A robot vacuum's bin has a filter that the user pulls up and cleans. Design the frame that holds the media.

- Media, from the dusty side: mesh 0.5 mm, foam 3 mm and a pleated paper block 11 mm thick. The block is 86.7 x 46.7 mm.
- It slides down between side guides 90.2 mm apart at the floor and slightly more above. There is 50.2 mm of height from the bin's floor to the cover's stops.
- A soft seal on its clean side, 4.5 mm thick, presses against the bin's rear wall, which lies 3.2 mm behind the frame.
- Front guides overlap its side edges by about 3 mm. They lie 16 mm ahead of the frame's rear face at the floor, but 17.3 mm at 46 mm up, because the moulded walls lean.
- Airflow 5.5 l/s; up to 1,050 Pa across a blocked filter.
- It must come out with two fingers. 100,000 a year.

The media stack is 14.5 mm deep, so a 1.5 mm front makes a frame 16 mm deep, and 90 x 50 mm fits the guides. It is an open box with 1.6 mm walls, injection moulded in ABS. The paper block presses into it and traps the foam and mesh.

The front is a grid of eight windows, 18.5 x 20 mm, between 2 mm bars. Their 2,960 mm² pass 5.5 l/s at 1.9 m/s. The bars keep mesh and foam from falling out forward. Suction pushes the stack the other way, with up to 4.3 N when the filter is blocked, against the seal.

The guides stand 1.3 mm too far away near the top, where a plain box would rock off its seal. Two small ramps, 1.15 mm high, take up that gap as the frame reaches the floor, and leave it free on the way down. A tab 20 mm wide and 10 mm long gives the fingers a hold.

CAD program (CadQuery, mm):

```python
"""Filter frame, drawn lying on its clean side: z = 0 is its rear face, +z points forward to the dust, and +y is up in the bin."""

import cadquery as cq

RIB_DRAFT = 0.5
FILTER = (90, 50, 16)
FILTER_TAB = (20, 10)

w, h, depth = FILTER

frame = (
    cq.Workplane("XY")
    .placeSketch(cq.Sketch().rect(w, h).vertices().fillet(1))
    .extrude(depth, taper=RIB_DRAFT)
)
cavity = cq.Workplane("XY").rect(w - 3.2, h - 3.2).extrude(depth - 1.5, taper=RIB_DRAFT)
windows = (
    cq.Workplane("XY", origin=(0, 0, depth - 1.5))
    .rarray(20.5, 22, 4, 2)
    .rect(18.5, 20)
    .extrude(1.5)
    .edges("|Z")
    .fillet(1.5)
)
frame = frame.cut(cavity).cut(windows)

ramp = (
    cq.Workplane("YZ", origin=(w / 2 - 3, 0, 0))
    .polyline([(h / 2 - 11, depth), (h / 2 - 1.5, depth), (h / 2 - 1.6, depth + 1.15), (h / 2 - 6.7, depth + 1.15)])
    .close()
    .extrude(3 - 0.6)
)
frame = frame.union(ramp).union(ramp.mirror("YZ"))  # meet the drafted guides

tab = (
    cq.Workplane("XY", origin=(0, h / 2 - 2.2, depth))
    .rect(FILTER_TAB[0], 1.6)
    .extrude(FILTER_TAB[1], taper=RIB_DRAFT)
)
frame = frame.union(tab)  # pull tab

result = frame
```
